- Pull handle of a small plug-in module. It also works the latch. Datum: its pivot axis, across the module; mm.
- Pivot slots: 1.1 long and 1.1 high; lugs ahead of them at y ±2.3 to ±5.5.
- Nose: 13.7 wide, front face 1.25 ahead of the pivot, top 9.0 above, but cut down to 7.05 above from the front face to 0.4 behind the pivot. A ridge on the top, 0.4 high and 0.8 behind the pivot, within y ±1.95, holds the shut handle by its sleeve. Leg stops 1.45 ahead, outside y ±6.0.
- Open stops: shoulders 0.64 behind the pivot, 0.65 to 1.65 below the axis, outside y ±5.4. They catch the lower bends of the legs at 100 degrees.
- Overall width: 14 at most.
- Latch lever: flat top 0.45 below the axis, within y ±1.8, from 1.25 ahead to 1.0 behind. Opening must press it down about 0.8 against 3 N.
- A soft sleeve, 1.9 diameter and 8.1 long, is moulded on the top bar and rests on the nose.
- A dust plug 11.8 wide stands 4.25 ahead of the nose, up to 7.1 above the axis. The handle should swing past it.
- Load: 35 N straight out, handle swung open 100 degrees.
- 200,000 a year, indoor use.

One length of 0.9 stainless 301 spring wire does both jobs, bent on a CNC wire bender. Its two ends meet in a crank at mid-width, 0.2 apart, which leaves the top bar unbroken for the sleeve.

The crank stands 0.8 ahead of the pivot. Over 100 degrees it moves down 0.79 and ends near dead centre, so the lever hardly pushes the handle back.

The legs stand at y ±6.4, making 13.7 overall and clearing the plug by 0.05 a side. That is finer than a wire bender holds, so a leg may rub the plug, which is soft rubber and gives. The bar lies 9.95 above and 1.9 behind the pivot. After 100 degrees it is almost level with the axis, so a straight pull hardly turns the handle.

At 35 N, each leg carries 17.5 N at a lever of 3.3 near its top: 58 N·mm, with at most 49 across it. Together 76/0.0716 = 1060 MPa, within spring-hard wire. Pushing the open handle further down is its weak direction.

The model, in CadQuery:

```python
"""Bail."""

from math import radians, sin, tan
import cadquery as cq

WIRE = 0.9
LEG_X, LEG_Y, BAR_X, BAR_Z = -1.9, 6.4, 1.9, 9.95
WIRE_R, HEEL_R, BOW_R, BOW_SLOPE = 0.9, 0.9, 2.2, 12
CRANK = 0.8
CRANK_Y = 1.9
CRANK_ANGLE = 40
BUTT_GAP = 0.2  # the wire's ends meet in the crank, hooked between the lugs


def bail_corners():
    """The wire's corners from end to end, each with its bend radius."""
    crank_y = CRANK_Y - CRANK / tan(radians(CRANK_ANGLE))
    bow_z = BAR_Z - (BAR_X - LEG_X) * tan(radians(BOW_SLOPE))
    half = [((-CRANK, BUTT_GAP / 2, 0), 0), ((-CRANK, crank_y, 0), WIRE_R), ((0, CRANK_Y, 0), WIRE_R), ((0, LEG_Y, 0), WIRE_R),
            ((LEG_X, LEG_Y, 0), HEEL_R), ((LEG_X, LEG_Y, bow_z), BOW_R), ((BAR_X, LEG_Y, BAR_Z), WIRE_R)]
    return [*half, *[((x, -y, z), r) for (x, y, z), r in reversed(half)]]


def bent_wire(points, radii):
    """The polyline through the points, with an arc at each inner corner."""
    points = [cq.Vector(*p) for p in points]
    edges = []
    start = points[0]
    for before, corner, after, r in zip(points, points[1:], points[2:], radii[1:-1]):
        u = (before - corner).normalized()
        v = (after - corner).normalized()
        half_angle = u.getAngle(v) / 2
        setback = r / tan(half_angle)
        arc_start = corner + u * setback
        arc_mid = corner + (u + v).normalized() * (r / sin(half_angle) - r)
        arc_end = corner + v * setback
        edges.append(cq.Edge.makeLine(start, arc_start))
        edges.append(cq.Edge.makeThreePointArc(arc_start, arc_mid, arc_end))
        start = arc_end
    edges.append(cq.Edge.makeLine(start, points[-1]))
    return cq.Wire.assembleEdges(edges)


points, radii = zip(*bail_corners())
path = cq.Workplane(obj=bent_wire(points, radii))
bail = (
    cq.Workplane(cq.Plane(origin=points[0], xDir=(1, 0, 0), normal=(0, 1, 0)))
    .circle(WIRE / 2)
    .sweep(path)
)

result = bail
```
